The battery bay of a pocket drone gets warm and must breathe through an opening in each long wall. This part covers that opening, flush with the wall. Measured from the middle of the wall's lower edge, its recess is 1.0 mm deep and 20.2 mm wide up to a height of 12.05 mm. A half-elliptical pocket at each side, 8.0 mm high and centred at 6.5 mm, reaches out to 17.1 mm. From 9 mm outward, and above 4.3 mm, a ledge of the ABS wall lies behind it; a strip of ledge also backs the top edge above 11.5 mm. Fingers press on it when the drone is held. The drone uses two, so 100,000 are needed a year.

The part is a flat plate, 1 mm thick to lie flush, with 0.1 mm of play round the recess's sides and top. I mould it in ABS, so that it matches the wall and can be joined to it with solvent cement on the ledge.

The vents are 35 round holes of 1 mm, in five rows of seven. That opens 35 x 0.785 = 27 mm². At a pitch of 2.5 mm along and 2.2 mm up, at least 1.2 mm of plastic stays between holes, which keeps the plate firm under a finger. The field ends 8 mm from the middle and at a height of 11.4 mm, so no hole is blocked by the ledge.

The two tabs give the cement a wide seat beyond the vents. All holes run straight through the plate, so plain pins in the mould form them without a slide.

CAD program (CadQuery, mm):

```python
"""Side panel, drawn lying flat: x runs along the wall from its middle, y up from its lower edge, z outward from its inner face."""

import cadquery as cq

HEIGHT = 13
WALL = 0.95
DECK_Z = HEIGHT - WALL
PANEL_W, PANEL_T, TAB_END, TAB_H, PANEL_GAP = 20, 1, 17, 7.8, 0.1
VENT_D, VENT_COLUMNS, VENT_ROWS, VENT_PITCH, VENT_RISE = 1, 7, 5, 2.5, 2.2


def make_side_panel():
    panel_h = DECK_Z - PANEL_GAP
    return (
        cq.Workplane("XY", origin=(0, HEIGHT / 2, WALL))
        .pushPoints([(PANEL_W / 2, 0), (-PANEL_W / 2, 0)])
        .ellipse(TAB_END - PANEL_W / 2, TAB_H / 2)
        .extrude(-PANEL_T)
        .pushPoints([(0, (panel_h - HEIGHT) / 2)])
        .rect(PANEL_W, panel_h)
        .extrude(-PANEL_T)
        .rarray(VENT_PITCH, VENT_RISE, VENT_COLUMNS, VENT_ROWS)
        .circle(VENT_D / 2)
        .cutBlind(-PANEL_T)
    )


result = make_side_panel()
```
